Under a laser cutting table, a sloping steel shield roofs a fume duct against slag and the spent beam. We need the support that carries the shield and also parts one suction zone from the next; 1000 a year. From the middle of the duct's top, the flat reaches 52.5 mm to each side. The shield's underside is 45.7 mm above that middle and rises outward at 25°; its vertical outer leg has its inner face 58 mm out. An M6 screw enters square to the slope, 36.5 mm out. A bundle of four air lines, about 11 mm across, passes along the duct at 26 mm out and 25 mm up. Each support bears about 40 N of shield, plus slag, in heat and dust.

The support has to fill the wedge between duct and shield, so a plate standing across the duct does both jobs. I cut it from 12 mm S235, which welds to the duct and leaves enough edge for an M6 thread, 10 mm deep, tapped square to the slope.

The foot runs from 52 mm inward to 50 mm outward. It stays on the duct's flat and leaves 8 mm to the shield's leg. The top edge follows the 25° slope, from 21 mm high inside to 69 mm outside, so the shield lies on it along its whole width.

A 22 mm hole passes the air lines with room round the bundle. It leaves 13 mm of steel below and beside it. The load of 40 N is no concern; thread and weld set the thickness. The whole outline, hole included, is one laser cut.

CAD program (FreeCAD, mm):

```python
"""Shield rib."""

import math
import FreeCAD as App
import Part
from FreeCAD import Vector

X = Vector(1, 0, 0)
PITCH = {4: 0.7, 5: 0.8, 6: 1, 8: 1.25, 10: 1.5, 12: 1.75, 20: 2.5}
END_T = 12
DAMPER_HOSE = (26, 24, 22)
EAVES_T = 4
EAVES_PITCH = 25
EAVES_RIDGE = (62, 79)
EAVES_SCREW = 30
RIB_Y = (-52, 50)


def drill(shape, point, way, d, depth):
    return shape.cut(Part.makeCylinder(d / 2, depth, point, way))


def blind(shape, point, way, d, depth):
    """A hole that ends in the point of a 118 degree drill."""
    shape = drill(shape, point, way, d, depth)
    tip = d / 2 / math.tan(math.radians(59))
    return shape.cut(Part.makeCone(d / 2, 0, tip, point + way * depth, way))


def tap(shape, point, way, size, depth):
    """A blind thread, with three pitches of core hole under it."""
    shape = blind(shape, point, way, round(size - PITCH[size] + 0.01, 1), depth + 3 * PITCH[size])
    return drill(shape, point, way, size, depth)


EAVES = App.Placement(Vector(0, *EAVES_RIDGE), App.Rotation(X, EAVES_PITCH))  # the top face of a duct shield, from its ridge

# Carries the duct shield and parts the bays under it; the dampers' hoses pass through
under = EAVES * App.Placement(Vector(0, 0, -EAVES_T), App.Rotation())
slope = math.tan(math.radians(EAVES_PITCH))
low, high = [under.Base.z + (y - under.Base.y) * slope for y in RIB_Y]
profile = Part.makePolygon([
    Vector(-END_T / 2, RIB_Y[0], 0),
    Vector(-END_T / 2, RIB_Y[1], 0),
    Vector(-END_T / 2, RIB_Y[1], high),
    Vector(-END_T / 2, RIB_Y[0], low),
    Vector(-END_T / 2, RIB_Y[0], 0),
])
part = Part.Face(profile).extrude(X * END_T)
part = drill(part, Vector(-END_T / 2, *DAMPER_HOSE[:2]), X, DAMPER_HOSE[2], END_T)
part = tap(part, under.multVec(Vector(0, -EAVES_SCREW, 0)), under.Rotation.multVec(Vector(0, 0, -1)), 6, 10)

result = part
Part.show(result)
```
